Background: a small waterproof servo has a case in three pieces, with two identical seams that workshops open to change gears.

Requirements:
- Seal each seam against 1 m of water for 30 minutes, and again after reopening.
- The lower piece has a groove 0.7 mm deep and 0.8 mm wide. Its outer edge is 22.1 x 11.3 mm. A flat face meets its rim from above, plastic on plastic. It covers the groove's outer 0.55 mm, and a round of 1.3 mm radius about each screw; the inner 0.25 mm stays open above. In the upper seam a hollow in the middle of one end wall leaves only the outer 0.4 mm covered, for 2.4 mm.
- Four 1.2 mm screws cross the seam 20 x 9.3 mm apart, centred. There the groove widens to a round of 1.55 mm radius about each screw, and water can come up the screw holes.
- Near each corner a tab 1 mm long narrows the groove to 0.6 mm from its inner side.
- In the lower seam the groove has no inner wall round the screws, nor for about 6 mm of each long side, where a round motor can stands instead, 0.65 mm from the outer edge at its nearest. In the upper seam the inner wall is missing for 3.6 mm of each long side, where a gear turns 1 mm from the outer edge.
- 400,000 a year.

The groove's depth is fixed by hard contact, so thickness alone sets the squeeze. At 0.95 mm the gasket is pressed by 0.25 mm, or 26%, whatever the screws' torque.

Rubber doesn't shrink in volume, so it needs room to spread. I make the band 0.5 mm wide: squeezed to 0.7 mm high it becomes 0.5 x 0.95 / 0.7 = 0.68 mm, inside the 0.8 mm groove. At the short tabs, and where the motor can comes nearest, it has to spread along the groove instead. The outside measures 22 x 11.2 mm, a loose fit in the groove. At the hollow in the upper seam's end wall the flat face presses only 0.4 mm of the band's width, by the same 26%; that is the narrowest place of the seal.

Each corner widens into an eye with a 1.2 mm hole that closes round the screw, so the screw holes are sealed by the same piece. Squeezed to 0.7 mm, an eye needs about 5.2 mm² where the groove's round has 4.8 mm²; the surplus swells up past the flat face's inner edge, where the groove is open.

Silicone is soft and recovers well after long squeezing, which suits a seam that is reopened. The band is taller than it is wide, and a die would cut it with hollow sides; compression moulding keeps the section square. The mould parts at one flat face.

The model, in build123d:

```python
"""Seam gasket."""

import math
from build123d import *

LENGTH, WIDTH, CORNER_R = 23, 12.2, 0.3
WALL = 1
INSIDE_R = 0.3
FIT = 0.05  # play a side in moulded seats
RIM = 0.45
GASKET_T = 0.95
SCREW_X, SCREW_Y, POST_R = 10, 4.65, 1.3
SCREW_D = 1.2
SCREWS = [(i * SCREW_X, j * SCREW_Y) for i in (-1, 1) for j in (-1, 1)]
UP = (Align.CENTER, Align.CENTER, Align.MIN)


def level(z):
    return Plane.XY.offset(z)


def case_outline(z, inset=0):
    """The outside of the case at a seam, or a line that runs inside it."""
    with BuildSketch(level(z)) as outline:
        RectangleRounded(LENGTH - 2 * inset, WIDTH - 2 * inset, CORNER_R + inset)
    return outline.sketch


def room_outline(z, inset=0):
    """The room inside the walls, with a screw post in each corner, or a line that runs inside it."""
    x, y, post = LENGTH / 2 - WALL - inset, WIDTH / 2 - WALL - inset, POST_R + inset
    with BuildSketch(level(z)) as room:
        Rectangle(2 * x, 2 * y)
        with GridLocations(LENGTH, WIDTH, 2, 2):
            RectangleRounded(LENGTH - 2 * (SCREW_X - post), WIDTH - 2 * (SCREW_Y - post), post, mode=Mode.SUBTRACT)
        fillet(room.vertices().filter_by(lambda v: math.isclose(abs(v.X), x) or math.isclose(abs(v.Y), y)), INSIDE_R - inset)
    return room.sketch


with BuildPart() as gasket:
    extrude(case_outline(0, RIM + FIT), amount=GASKET_T)
    extrude(room_outline(0), amount=GASKET_T, mode=Mode.SUBTRACT)
    with Locations(*SCREWS):
        Cylinder(SCREW_D / 2, GASKET_T, align=UP, mode=Mode.SUBTRACT)

result = gasket.part
```
